- Turns a probe spindle from a small gear motor, 180° each way at 40°/s. 160 a year.
- Spindle: aluminium, with a seat of 18.06 diameter and 7.5 long between a shoulder and a bearing's inner ring. The wheel may not touch the bearing.
- Pinion: stainless steel, 20 teeth, module 0.5, 20° pressure angle, 25 mm between axes.
- Ratio 4:1.
- Torque at the spindle: 1 N m, 1.5 N m peak.
- It turns in a round pocket of 66 diameter.
- A separate lock holds the angle while measuring, so slight backlash does no harm.
- Closed housing, greased once.

The pinion and ratio give 80 teeth of module 0.5, a 40 mm pitch circle, which fits the 25 mm between axes and the 66 mm pocket.

At the 1.5 N m peak the tooth force is 1.5 / 0.02 = 75 N. With a 5 mm face that is 75 / (5 x 0.5 x 0.43) = 70 MPa at the tooth's root, which free-cutting brass carries. Brass also hobs cleanly and runs well against stainless steel on one greasing. A 5 mm wheel leaves 2.5 mm to the bearing.

The bore is 18 mm, so it grips the seat with 0.06 mm of interference and needs no key or screw. One end of the bore has a 0.5 mm lead-in to start it straight. The teeth are thinned by 0.03 mm, so the mesh never binds; the lock takes up what that costs.

The part in CadQuery (millimetres):

```python
"""Head wheel."""

import math
import cadquery as cq

HEAD_MODULE = 0.5
WHEEL_TEETH = 80
GEAR_W = 5
WHEEL_BORE = 18
HEAD_BACKLASH = 0.03


def polar(radius, angle):
    return radius * math.cos(math.radians(angle)), radius * math.sin(math.radians(angle))


def gear_outline(module, teeth, backlash, plane):
    """Involute teeth of 20 degrees, the first on +x."""
    pitch, base = module * teeth / 2, module * teeth / 2 * math.cos(math.radians(20))
    root, tip = pitch - 1.25 * module, pitch + module
    middle = (root + tip) / 2

    def roll(r):
        return math.tan(math.acos(base / r)) - math.acos(base / r)

    def half(r):
        return math.degrees((math.pi * module / 2 - backlash) / (2 * pitch) + roll(pitch) - roll(r))

    def at(r, way, k):
        return polar(r, 360 * k / teeth + way * half(r))

    outline = plane.moveTo(*at(root, -1, 0))
    for k in range(teeth):
        if k > 0:
            outline = outline.lineTo(*at(root, -1, k))
        outline = (
            outline.threePointArc(at(middle, -1, k), at(tip, -1, k))
            .threePointArc(at(tip, 0, k), at(tip, 1, k))
            .threePointArc(at(middle, 1, k), at(root, 1, k))
        )
    return outline.close()


gear = gear_outline(
    HEAD_MODULE, WHEEL_TEETH, HEAD_BACKLASH, cq.Workplane("XY", origin=(0, 0, -GEAR_W / 2))
).extrude(GEAR_W)

result = (
    gear.faces(">Z")
    .workplane(origin=(0, 0, GEAR_W / 2))
    .cskHole(WHEEL_BORE, WHEEL_BORE + 1, 90)
)
```
